- Keeps four sight glasses down on a vacuum storage block and forms the visible floor of an opening in the machine's roof.
- Datum: the middle of the four glasses, on the block's top face, which is 216 mm long.
- Glasses: 79 x 39 mm, at ±27 and ±81 mm along the block, long side across it. Each has a PTFE frame on top, level with the block. A view of 66 x 26 mm must stay free.
- Block threads: M3, 8 mm deep, at ±48.5 mm across and 0, ±54 and ±102 mm along.
- Roof: underside 5.7 mm above the datum, opening 84 x 216 mm. A foam frame, 96 x 228 mm outside and 4 mm thick, lies between plate and roof and is to be squeezed to 2.7 mm.
- Load: nitrogen at up to 0.3 bar lifts each glass with 73 x 33 x 0.03 = 72 N. The O-ring under each glass, 191 mm of 3 mm FKM cord of 60 Shore A, is squeezed by 17 to 30% and lifts it too, at 30% with about 2.6 N/mm: 191 x 2.6 = 497 N.
- Spilt liquid and wiping with alcohol. 60 a year.

The plate has two jobs: it clamps the glasses and it carries the roof's seal. The height is settled by the roof: 5.7 mm less 2.7 mm of squeezed foam leaves a plate of 3 mm.

It is 108 x 230 mm, longer than the block, because the foam frame needs 228 mm of flat support outside the roof's opening. Four openings of 66 x 26 mm leave 6.5 mm of overlap all round each glass, with its PTFE frame between.

Ten M3 screws hold it down. All four glasses together lift with up to 4 x (72 + 497) = 2276 N, about 228 N a screw, and most of that is the O-rings. Even a soft stainless M3 screw, A2-50, yields only at 5.03 x 210 = 1056 N. The heads are countersunk, since they lie under the roof, which is only 2.7 mm above the plate, and a socket head is 3 mm high.

I cut it by laser from 6061 sheet, which does not rust if a spill gets through the paint, and countersink the holes. Tumbling takes the sharp edges off the openings before the powder coat.

The model, in build123d:

```python
"""Window plate."""

from build123d import *

RIGHT = (1, 0, 0)
BACK = (0, 1, 0)
UP = (0, 0, 1)
DOWN = (0, 0, -1)
RISES = (Align.CENTER, Align.CENTER, Align.MIN)
CUT = Mode.SUBTRACT
SIDES = (-1, 1)
CLEAR = {2: 2.2, 3: 3.4, 4: 4.5, 5: 5.5, 6: 6.6, 8: 9}
STATION_PITCH = 54
STATIONS = [(k - 1.5) * STATION_PITCH for k in range(4)]
SIGHT_PLATE, SIGHT_PLATE_T = (108, 230), 3
SIGHT = (66, 26, 9)
SIGHT_SCREWS = [(s * 48.5, y) for s in SIDES for y in (-102, -54, 0, 54, 102)]


def at(point, way=UP, across=None):
    """A place whose z axis points along way and whose x axis points along across."""
    return Location(Plane(point, across or (BACK if abs(tuple(way)[0]) > 0.9 else RIGHT), way))


def boss(points, way, d, length, mode=Mode.ADD):
    with Locations(*[at(p, way) for p in points]):
        Cylinder(d / 2, length, align=RISES, mode=mode)


def drill(points, way, d, depth):
    boss(points, way, d, depth, CUT)


def countersink(points, way, d, depth):
    """Clearance holes for ISO 10642 heads."""
    drill(points, way, CLEAR[d], depth)
    with Locations(*[at(p, way) for p in points]):
        Cone(1.12 * d, d / 2, 0.62 * d, align=RISES, mode=CUT)


def slab(place, size, thickness, mode=Mode.ADD):
    """A rounded rectangle (width, height, radius), raised along the z axis of place."""
    with BuildSketch(Plane(place)) as outline:
        RectangleRounded(*size)
    extrude(outline.sketch, amount=thickness, mode=mode)


def pocket(place, size, depth):
    slab(place, size, depth, CUT)


with BuildPart() as plate:
    slab(Pos(), (*SIGHT_PLATE, 3), SIGHT_PLATE_T)
    for y in STATIONS:
        pocket(Pos(0, y), SIGHT, SIGHT_PLATE_T)
    countersink([(*p, SIGHT_PLATE_T) for p in SIGHT_SCREWS], DOWN, 3, SIGHT_PLATE_T)

result = plate.part
```
